A round-bottomed wok of 272 mm outside radius is carried, and tipped by 110°, in a support that grips it below the rim and lets it come out for cleaning. Measured from the centre of the wok's sphere, a 20 mm round arm and a 12 mm round brace end at a radius of 245 mm, 145 mm below the centre, at 35.6° and 19° from the tipping side, and three clips that hold the rim stand at the same radius at 60°, 180° and 300°, with 5.5 mm screw holes 148 mm below the centre. Wok and food weigh 105 N and hang from the arm's side alone, the hob below reaches up to 187 mm under the centre, grease and heat are constant, and 300 are made a year.

A ring touches the wok all round and leaves its heated bottom free. I roll it from a laser-cut strip of stainless steel 304, 32 x 5 mm, and weld the seam; a ring cut from plate would waste its whole middle.

The outside radius is 245 mm, where arm, brace and clips end. The inside is then 240 mm, and the wok settles on the upper edge √(272² − 240²) = 128 mm below its centre. With 32 mm of height, the 20 mm arm has room for its weld above and below, and the ring's foot stays 27 mm above the hob.

The hanging weight, with the ring's own, twists the ring at the arm: 124 N x 0.24 m, shared by two sides, is 15 N m each. On a 32 x 5 mm section that makes about 62 MPa of shear, which 304 bears. The 5 mm also give three tapped M5 holes a full diameter of thread.

CAD program (OpenSCAD, mm):

```openscad
// Cradle ring.

$fn = 96;

WOK_R = 270;
WOK_T = 2;
CRADLE_R = 240;
CRADLE_T = 5;
CRADLE_H = 32;
CRADLE_TOP = -sqrt(pow(WOK_R + WOK_T, 2) - pow(CRADLE_R, 2));
CLIP_WAYS = [60, 180, 300];
CLIP_SCREW_Z = CRADLE_TOP - 20;

module ring() {
    difference() {
        rotate_extrude($fn = 360)
            translate([CRADLE_R, CRADLE_TOP - CRADLE_H])
                square([CRADLE_T, CRADLE_H]);
        for (a = CLIP_WAYS)
            rotate([0, 0, a])
                translate([CRADLE_R - 1, 0, CLIP_SCREW_Z])
                    rotate([0, 90, 0])
                        cylinder(d = 5, h = CRADLE_T + 2);
    }
}

ring();
```
